An ultrasonic sensor looks out through two holes in a robot's plastic skin. Sound leaking behind the skin, or straight from sender to receiver, gives false echoes. A seal is needed between sensor holder and skin.

- Sender and receiver: 14 mm in diameter, 21 mm apart, standing up to 3 mm out of the holder's flat face.
- Holes in the skin: 15 mm, on the same centres.
- The holder's face is 47 mm wide.
- The skin leans inward toward its top, by 5° at five of a robot's eight sensors, 14° at two and 23° at one. The holder's face, to which the seal is glued, leans with it; the transducers and the holes in the skin run level.
- The skin is curved and formed, so the gap to the holder varies between about 3 and 5.5 mm.
- The skin comes off for service and must go back on without adjustment.
- 400 a year.

The varying gap settles the material. Soft foam 6 mm thick touches the skin even where the gap is 5.5 mm, and still yields where it is 3 mm. It springs back when the skin comes off. A rigid sleeve would need fitting one by one.

It is a flat shape, so it is laser cut from sheet. The outline is a slot 47 mm long and 26 mm wide, as long as the holder's face.

Two round 16 mm holes would clear both the transducers and the holes in the skin where the wall leans by 5°. They would leave 5 mm of foam between sender and receiver, and 5 mm all round.

Where the wall leans by 23°, their foam would stand in the beam. Across a gap of 5 mm the level beam drops by 5 × tan 23° = 2.1 mm along the gasket, so its lower edge lies 7 / cos 23° + 2.1 = 9.7 mm below the hole's centre, and the foam round a 16 mm hole begins at 8 mm: 1.7 mm too soon. At 14° it is 0.5 mm. So both holes are upright slots 16 mm wide and 20 mm high, on the same centres, and the foam begins at 10 mm. Even across a gap of 5.5 mm the beam's edge lies at 9.9 mm. That keeps the 5 mm between sender and receiver, and leaves 3 mm above and below.

The model, in OpenSCAD:

```openscad
// Sonar gasket. The shell squeezes it, and it then sleeves each transducer to its hole and parts sender from receiver.

$fn = 96;

SONAR_D = 15;
SONAR_PITCH = 21;
SONAR_FOAM = 6;
SONAR_PAD = 26;
BEAM_H = 20;  // where the wall leans, the level beam drops along the gasket

eps = 0.01;

// A slot along x, with its end arcs centred pitch apart.
module slot(pitch, width, height) {
    linear_extrude(height)
        hull()
            for (x = [-pitch / 2, pitch / 2])
                translate([x, 0])
                    circle(d = width);
}

module gasket() {
    difference() {
        slot(SONAR_PITCH, SONAR_PAD, SONAR_FOAM);
        for (x = [-SONAR_PITCH / 2, SONAR_PITCH / 2])
            translate([x, 0, -eps])
                rotate([0, 0, 90])
                    slot(BEAM_H - (SONAR_D + 1), SONAR_D + 1, SONAR_FOAM + 2 * eps);
    }
}

gasket();
```
